- Carries the front wheel of a slow outdoor robot in its fork.
- Wheel: bought, with ball bearings of 20 bore. Their inner rings and spacer measure 75 overall, and they must slide on by hand.
- Fork: two steel side plates, 5 thick and 76 apart inside, each with a 9 mm hole on the axle line.
- Wheel load up to 850 N, with the bearings' middles 59 apart.
- The wheel must come out for a puncture with ordinary spanners, without spreading or squeezing the fork.
- Wet turf and grit.
- 60 a year.

A through-bolt of 20 mm would need large holes in the fork and could pinch its sides together. Instead the axle is a plain bar 75.5 mm long, drilled 9 mm right through for one M8 x 100 bolt with a lock nut. The bolt clamps the sides against the bar's faces, so they can't pinch the wheel, which keeps 0.5 mm of end play.

The through-hole and the length let the wheel out. Two short bolts in tapped ends would need thread locker. Once one is out and the other slackens, that bolt and the round bar turn together, and a second spanner finds nothing to hold. The long bolt has a head for one spanner and a nut for the other, and the lock nut needs no thread locker. A bar of the full 76 mm would have no play to slide out between the sides of a welded fork; this one has 0.5 mm. The bolt draws each side in by 0.25 mm at a gap of 76 mm, and by 0.75 mm at 77, which springs back when it is undone. The fork's designer is asked for a gap of 76 to 77 mm after welding, as sides pulled together by the welds would take up that play.

The diameter is 19.96, a sliding fit in the bearings, with 0.8 chamfers to start them. The bolt passes 85.5 mm of bar and side plates, which leaves 14.5 for the lock nut.

Bending is slight. Each bearing puts 425 N on the bar 8.25 mm from its end, which is under 5 MPa even with the hole through it. The size follows the bearings and not the load. The bar is turned from stainless 303, which machines freely and does not rust into the bearings.

CAD program (build123d, mm):

```python
"""Castor axle."""

from build123d import *

FORK_GAP, AXLE_PLAY, BOLT_HOLE = 76, 0.5, 9  # with the play, the bar slides out between the fork's sides
AXLE_LENGTH = FORK_GAP - AXLE_PLAY
CASTOR_AXLE = [(0, 0), (19.96, 0, 0.8), (19.96, AXLE_LENGTH, 0.8), (0, AXLE_LENGTH)]
UP = (Align.CENTER, Align.CENTER, Align.MIN)


def chamfered(section):
    """The corners (radius, z) of a turned section, with its chamfers cut."""
    points, cut = [Vector(row[0] / 2, row[1]) for row in section], []
    for k, (point, row) in enumerate(zip(points, section)):
        ends = (points[k - 1], points[(k + 1) % len(points)])
        cut += [point + (end - point).normalized() * row[2] for end in ends] if len(row) > 2 else [point]
    return [(point.X, point.Y) for point in cut]


def lathe_section(section):
    with BuildSketch(Plane.XZ) as sketch:
        with BuildLine():
            Polyline(chamfered(section), close=True)
        make_face()
    return sketch.sketch


with BuildPart() as axle:
    revolve(lathe_section(CASTOR_AXLE), Axis.Z)
    Cylinder(BOLT_HOLE / 2, AXLE_LENGTH, align=UP, mode=Mode.SUBTRACT)  # right through, for an M8 x 100 bolt with a lock nut

result = axle.part
```
